Background: the last belt of a robot's hip drive is tightened by a roller that presses on its back.

1. Heights count from the mounting plate. The belt is 25 mm wide and runs from 2 to 27.
2. The roller turns on an 8 mm journal, on two bearings 8 x 16 x 5, whose inner rings stand between 3.5 and 24.5.
3. The journal grows from a round foot, 16.6 across and 3 high, whose centre lies 3 mm off the journal's axis. A screw head 9.5 across closes the journal's top.
4. A turning disc passes at 28.5.
5. Motor and pulley leave a radius of 20 mm round the journal at every setting.
6. The belt pulls up to 416 N and wraps the roller by 72 degrees: about 490 N on the roller, at up to 450 rpm.
7. Ten a year.

The belt reaches down almost to the plate, lower than the top of the journal's foot. So the roller has to pass over that foot. It is 26 mm long, from 1 to 27, and both ends are sunk 2.5 mm deep and 24 across. The foot reaches 8.3 + 3 = 11.3 mm from the axis, which leaves 0.7. The sunk outer end takes in most of the screw's head, and the roller stays 1.5 under the turning disc.

An outside of 32 mm keeps 4 mm from motor and pulley. That leaves walls of 8 mm round the bearings, thick enough for plastic. Turned from acetal it weighs about 21 g; aluminium would be 40. Each bearing presses with 245 N on 16 x 5 mm, only 3 MPa. The seats are 0.08 under size, since acetal gives more than metal.

The model, in build123d:

```python
"""Large idler. Z counts from its inner end, which stands 1 mm above the mounting plate."""

import math
from build123d import *

ADD = Mode.ADD
CUT = Mode.SUBTRACT
BASE = (Align.CENTER, Align.CENTER, Align.MIN)
CENTRE = (0, 0)
IDLER_DS = (19, 32)
IDLER_LS = (11, 26)
IDLER_SINKS = (0, 2.5)
IDLER_SINK_D = 24
B688 = (8, 16, 5)
NYLON_PRESS, METAL_PRESS = 0.08, 0.01


def rods(places, d, z0, z1, mode=ADD, plane=Plane.XY):
    """Round bosses, or holes, from z0 to z1."""
    with Locations(plane.offset(min(z0, z1))), Locations(*places):
        Cylinder(d / 2, abs(z1 - z0), align=BASE, mode=mode)


def cones(places, d0, d1, z0, z1, mode=CUT, plane=Plane.XY):
    (z0, d0), (z1, d1) = sorted([(z0, d0), (z1, d1)])
    with Locations(plane.offset(z0)), Locations(*places):
        Cone(d0 / 2, d1 / 2, z1 - z0, align=BASE, mode=mode)


def lead_in(places, d, face, back, size=0.5):
    cones(places, d + 2 * size, d, face, face + math.copysign(size, back - face))


k = 1

length, sink, seat = IDLER_LS[k], IDLER_SINKS[k], B688[1] - (NYLON_PRESS if k else METAL_PRESS)
with BuildPart() as roller:
    rods([CENTRE], IDLER_DS[k], 0, length)
    rods([CENTRE], B688[1] - 2, 0, length, CUT)
    for face, way in ((0, 1), (length, -1)):
        if sink:
            rods([CENTRE], IDLER_SINK_D, face, face + way * sink, CUT)
        rods([CENTRE], seat, face, face + way * (sink + B688[2]), CUT)
        lead_in([CENTRE], seat, face + way * sink, length / 2, 0.3)

result = roller.part
```
